We need a holder for the upper bearing of a 60,000 rpm pump spindle, 3,000 a year. Take its seat face as zero. It stands on a shim in a 66 mm recess and is centred by a 46 mm H7 bore below that face. Three M4 screws come up at radius 28.5 (60°, 180°, 300°) into a flat steel cap on top. The bearing is a 608, 22 mm outside and 7 mm wide, and its upper face lies at 8.5 against the cap. It must have 0.03 mm of end play. Vibration has to be damped by two O-rings of 22 x 1.5, but the bearing may not move sideways by more than about 0.05 mm. The motor's winding, 41 mm across, ends 1.5 mm below zero. Side load is about 11 N with the pump lying down. The housing works in vacuum.

Everything here turns on one axis, so the housing is turned from 6061-T6 and then drilled for its three screws.

The bearing bore is 22.1 mm, which lets the ring move 0.05 mm before it meets metal. Two grooves, 2 mm wide with floors at 24.6 mm, leave 1.3 mm for the 1.5 mm cord. That squeezes it by 13 per cent, enough to centre the bearing while it can still yield.

A lip 1.47 mm thick closes the bottom. With the cap on top at 8.5 it leaves 7.03 mm for the 7 mm bearing, the end play asked for. The lip's 19 mm opening keeps it off the inner ring.

The pilot is 45.98 mm across and 3.5 mm long. It surrounds the end of the winding, so it is hollowed to 43 mm, with 1 mm of air all round.

CAD program (build123d, mm):

```python
"""Bearing housing."""

from math import cos, radians, sin
from build123d import *

M4_CLEAR = 4.5
WINDING_R = 20.5
ROOF_R = 28.5
HOUSING_ANGLES = range(60, 360, 120)
BEARING_W = 7
SEAT_R, LIP_R, END_PLAY, DAMPER_R, DAMPER_W, DAMPERS = 11.05, 9.5, 0.03, 12.3, 2, (1.8, 5.2)  # the upper bearing locates the rotor both ways
HOUSING_R = 32.5
HOUSING_H = 8.5
PILOT_R = 23
PILOT_L = 3.5
PILOT_PLAY = 0.01


def polar(r, angle):
    return r * cos(radians(angle)), r * sin(radians(angle))


def groove(r, floor, start, end):
    return [(r, start), (floor, start), (floor, end), (r, end)]


def damper_grooves(z):
    return [p for at in DAMPERS for p in groove(SEAT_R, DAMPER_R, z + at - DAMPER_W / 2, z + at + DAMPER_W / 2)]


def turned(outline):
    with BuildPart() as part:
        with BuildSketch(Plane.XZ):
            Polygon(*outline, align=None)
        revolve(axis=Axis.Z)
    return part.part


HOUSING_SCREWS = [polar(ROOF_R, a) for a in HOUSING_ANGLES]
HOUSING = [(PILOT_R - 0.5, -PILOT_L), (PILOT_R - PILOT_PLAY, 0.5 - PILOT_L), (PILOT_R - PILOT_PLAY, 0), (HOUSING_R, 0), (HOUSING_R, HOUSING_H)]
HOUSING_RECESS, HOUSING_LIP = [(WINDING_R + 1, -PILOT_L), (WINDING_R + 1, 0), (LIP_R, 0)], HOUSING_H - BEARING_W - END_PLAY
HOUSING_BORE = [(SEAT_R + 0.3, HOUSING_H), (SEAT_R, HOUSING_H - 0.3), (SEAT_R, HOUSING_LIP), (LIP_R, HOUSING_LIP)]


def with_housing_holes(body, d):
    with BuildPart() as part:
        add(body)
        with Locations(HOUSING_SCREWS):
            Hole(d / 2)
    return part.part


bore = [*HOUSING_BORE[:2], *damper_grooves(HOUSING_H - BEARING_W)[::-1], *HOUSING_BORE[2:]]

result = with_housing_holes(turned([*HOUSING, *bore, *HOUSING_RECESS[::-1]]), M4_CLEAR)
```
